A small lift sets the gap between two flat plates to a few micrometres. This part turns in a fixed hub and drives the lift's nut. Datum: z = 0 at the underside of the lower bearing, axis upright.

1. Two 608 ball bearings (8 x 22 x 7 mm) sit on it, from z = 0 to 14. Above them the hub's bore is 18 mm.
2. A gear wheel with an 8 mm bore lies below, from z = -24 to 0, and touches the lower inner ring. Its M3 set screw is at z = -19.5.
3. The bronze nut has M10 x 1 thread, 17 mm long. It travels from z = 26 to 43 up to z = 48.5 to 65.5.
4. Thrust is 300 N, 600 N at peak. There must be no end play between this part and the bearings' inner rings, and the load must not run the lift down.
5. Nothing may stand above z = 69.
6. Clean room, grease only. One for each of 40 machines a year.

End play would go straight into the gap, so everything on the shaft is clamped as one stack. A 12 mm collar sits on the upper bearing at z = 14. An M8 thread at the lower end, which reaches z = -30, takes a thin nut that pulls wheel and both inner rings up against the collar.

The piece is turned from 303 stainless, which cuts a clean thread and needs no plating. The 8 mm journal is turned first and held in soft jaws while the M10 x 1 thread is cut, so both run true.

The thread goes from z = 21 to 66 and covers the nut at both ends of travel. Below it a neck of 8.5 mm, just under the thread's core, lets the tool run out. At 600 N it sees 11 MPa. The thread climbs 1 in 29, too flat for the load to turn it.

A milled flat, 3.5 mm from the axis, takes the wheel's set screw.

The part in CadQuery (millimetres):

```python
"""Feed screw."""

import cadquery as cq

BEARING_608 = (8, 22, 7)
FEED_D = 10
FEED_TOP = 66
FEED_FOOT = -30
GRUB_Z = -19.5
FEED_FLAT = (3.5, 5.5)

collar = 2 * BEARING_608[2]

screw = (
    cq.Workplane("XY", origin=(0, 0, FEED_FOOT))
    .circle(BEARING_608[0] / 2)
    .extrude(collar - FEED_FOOT)
    .faces(">Z")
    .workplane()
    .circle(12 / 2)
    .extrude(4)
    .faces(">Z")
    .workplane()
    .circle(8.5 / 2)
    .extrude(3)
    .faces(">Z")
    .workplane()
    .circle(FEED_D / 2)
    .extrude(FEED_TOP - (collar + 7))
    .faces("<Z or >Z")
    .edges()
    .chamfer(0.7)
)

flat = cq.Workplane("XY", origin=(FEED_FLAT[0], 0, GRUB_Z)).box(
    FEED_D - FEED_FLAT[0], FEED_D, FEED_FLAT[1], centered=(False, True, True)
)

result = screw.cut(flat)
```
